- Closes the rear of a camera gimbal's roll joint and holds the angle sensor over its magnet. One a gimbal, 200 a year.
- Datum: the roll axis and the rear face of the column that carries the joint; z backward.
- A bearing neck, 42.96 mm in diameter, stands out to z = 6.5. A turning cap ends at z = 10, with the magnet flush in its middle.
- Sensor board: 28 × 22 × 1.6, with two 2.5 mm holes 22 mm apart, level. Its front face belongs at z = 12.5, centred on the axis. It needs a few millimetres behind it for solder and lead.
- The column has M3 threads 27.5 mm above and below the axis. A controller's foot begins 32.5 mm above it.
- Six M3 cap heads, 5.5 mm across and 3 mm high, stand on the column's rear face, 27.5 mm from the axis and 60° apart, the first of them level with it.
- A 2.5 mm lead arrives from below.

The sensor reads a magnet on the axis, so the cover should find its place from the bearing neck and not from its screws. Its bore is 43.4 mm, 0.22 mm of play a side, with a lead-in chamfer. The usual 3.4 mm holes in the ears would leave the M3 screws only 0.2 mm a side, so the screws could stop the cover before the neck does. These holes are therefore 4 mm: that gives 0.5 mm a side, and leaves 1.5 mm of ear beside each hole and 0.75 mm under the rim of a 5.5 mm screw head.

Inside, two posts 5 mm thick come down from the roof and end at z = 14.1. The board screws up against them, so its front lies at 12.5, 2.5 mm off the magnet. The posts also give the 5 mm of room behind the board. A 3.5 mm hole at the bottom lets the lead in there.

Two ears, 2.5 mm thick, take the M3 screws and reach 31 mm up, just short of the controller. The rest is a round cup with a 1.5 mm wall and rounded rim.

Nothing here is loaded, and 200 a year would not repay a mould. Sintered PA12 gives posts, bore and ears in one piece.

The part in CadQuery (millimetres):

```python
"""Roll cover. Centres on the housing's neck, and holds the encoder over its magnet.
Here the column's rear face lies at z = 52.5, and y points down."""

import cadquery as cq

GIMBAL_MOTOR_H = 22.5
COLUMN_T = 30
ROLL_BEARING = (25, 37, 7, 28.8)
ROLL_BEARING_Z = (26, 52)
HOUSING_NECK_D = 43
HOUSING_SCREW_CIRCLE = 55
ROLL_CAP_T = 3.5
ROLL_ENCODER = (28, 22, 1.6)
ENCODER_GAP = 2.5
ROLL_ENCODER_PITCH = 22
LID_WALL = 1.5
ROLL_COVER_HOLE = 4  # wide for M3, so that the neck places the cover and not the screws

ROLL_COVER_SCREWS = [(0, HOUSING_SCREW_CIRCLE / 2), (0, -HOUSING_SCREW_CIRCLE / 2)]
HOUSING_END = ROLL_BEARING_Z[1] + ROLL_BEARING[2]
ROLL_ENCODER_Z, COLUMN_BACK, ROLL_COVER_EAR = HOUSING_END + ROLL_CAP_T + ENCODER_GAP, GIMBAL_MOTOR_H + COLUMN_T, 2.5
ROLL_ENCODER_SCREWS = [(ROLL_ENCODER_PITCH / 2, 0), (-ROLL_ENCODER_PITCH / 2, 0)]
ROLL_COVER_WAY = (ROLL_ENCODER_Z + ROLL_ENCODER[2] + 1.5, 3.5)  # the lead's z and hole

bore, seat = HOUSING_NECK_D + 0.4, ROLL_ENCODER_Z + ROLL_ENCODER[2]
back = cq.Workplane("XY", origin=(0, 0, COLUMN_BACK))
board = cq.Workplane("XY", origin=(0, 0, seat))

cover = back.slot2D(HOUSING_SCREW_CIRCLE + 7, 7, 90).extrude(ROLL_COVER_EAR)
cover = cover.union(back.circle(bore / 2 + LID_WALL).extrude(seat + 5 + LID_WALL - COLUMN_BACK))
cover = cover.faces(">Z").edges().fillet(LID_WALL)

# Bore with a lead-in chamfer
cover = cover.cut(back.circle(bore / 2).extrude(seat + 5 - COLUMN_BACK))
cover = cover.faces("<Z").edges(cq.selectors.RadiusNthSelector(1)).chamfer(0.4)

cover = (
    cover
    .union(board.pushPoints(ROLL_ENCODER_SCREWS).circle(5 / 2).extrude(5))
    .cut(board.pushPoints(ROLL_ENCODER_SCREWS).circle(1.8 / 2).extrude(5.5))
    .cut(back.pushPoints(ROLL_COVER_SCREWS).circle(ROLL_COVER_HOLE / 2).extrude(ROLL_COVER_EAR))
    .cut(
        cq.Workplane("XZ", origin=(0, bore / 2 - 1, ROLL_COVER_WAY[0]))
        .circle(ROLL_COVER_WAY[1] / 2)
        .extrude(-4)
    )
)

result = cover
```
